In the cheek of a robot wrist, a short shaft carries a mitre gear at its inner end and a spur gear at its outer end. We need the carrier for its two bearings, which goes into the cheek as a unit with shaft and mitre gear.

Datum: the floor of the gear pocket, heights outward.
- The cheek has a 36 mm bore. The pocket's wall is 31 mm from the shaft's axis.
- Bearings: 12 × 28 × 8 mm, from −34 to −26 and from −8 to 0.
- The shaft is 16 mm thick between them.
- The mitre gear, 35.1 mm across, begins inside −34.
- A neighbouring gear's axis is 37.5 mm away. Its post has a 7 mm radius, and its hub, 33 mm across, begins at 5.5 mm.
- All spur teeth begin at 9 mm.

The gears load the shaft with up to 450 N at the inner end and 350 N at the outer. It runs in grease. 300 a year.

Both bearings must be in line, so they sit in one piece, turned from both ends in C45. The outside is 35.92 mm, a close fit in the 36 mm bore, and the mitre gear passes through the same bore ahead of it.

Each bearing has a 28 mm seat. Between the seats, a land bored to 24 mm gives each outer ring a 2 mm shoulder and clears the shaft by 4 mm.

The flange is 58 mm across, 2 mm inside the pocket's wall, and 4 mm thick. That leaves 1.5 mm to the neighbouring post at the side and 1.5 mm under its hub.

Four M4 screws hold the flange, on a 49 mm circle. They are grouped in pairs across the line to the neighbour, at 25° either side of square. A head on that line would stand up to 8 mm and foul the hub. Where they are, they clear the hub and stay 1 mm below the teeth.

CAD program (CadQuery, mm):

```python
"""Second cartridge. z runs outward along the shaft from the mitre gear's apex; the floor of the gear pocket lies at z = 64."""

from math import cos, radians, sin
import cadquery as cq

LEAD = 0.5  # lead-in chamfer
PLAY = 0.04  # off the spigot of a pilot
TIGHT = 0.01  # off a bore that a ring is pressed into
CLEAR = {4: 4.5}
BEARING = {"6001": (12, 28, 8)}


def snug(d):
    """The radius of a bore that a ring of this size is pressed into."""
    return (d - TIGHT) / 2


def polar(r, angle):
    return r * cos(radians(angle)), r * sin(radians(angle))


SMALL_MITRE_BACK = 30  # behind the shim

GEAR_FLOOR_Y = 64
CROSS_PILOT = 36
SECOND_RING = [polar(49 / 2, angle) for angle in (65, 115, 245, 295)]
CROSS_BEARINGS = (SMALL_MITRE_BACK, GEAR_FLOOR_Y - BEARING["6001"][2])
CROSS_LAND = (CROSS_BEARINGS[0] + BEARING["6001"][2], CROSS_BEARINGS[1])
CROSS_FOOT = [
    (snug(28), CROSS_LAND[1]),
    (12, CROSS_LAND[1]),
    (12, CROSS_LAND[0]),
    (snug(28), CROSS_LAND[0]),
    (snug(28), SMALL_MITRE_BACK),
    (CROSS_PILOT / 2 - PLAY, SMALL_MITRE_BACK),
]
SECOND_CARTRIDGE = [
    *CROSS_FOOT,
    (CROSS_PILOT / 2 - PLAY, GEAR_FLOOR_Y),
    (29, GEAR_FLOOR_Y),
    (29, GEAR_FLOOR_Y + 4),
    (snug(28), GEAR_FLOOR_Y + 4),
]

body = cq.Workplane("XZ").polyline(SECOND_CARTRIDGE).close().revolve(360, (0, 0), (0, 1))

# both ends, then the underside of the flange
body = body.faces("<Z or >Z").edges().chamfer(LEAD)
body = body.edges("%CIRCLE").edges(cq.selectors.RadiusNthSelector(-1)).edges("<Z").chamfer(LEAD)

# screw holes through the flange
holes = (
    cq.Workplane("XY", origin=(0, 0, GEAR_FLOOR_Y - 0.5))
    .pushPoints(SECOND_RING)
    .circle(CLEAR[4] / 2)
    .extrude(5)
)

result = body.cut(holes)
```
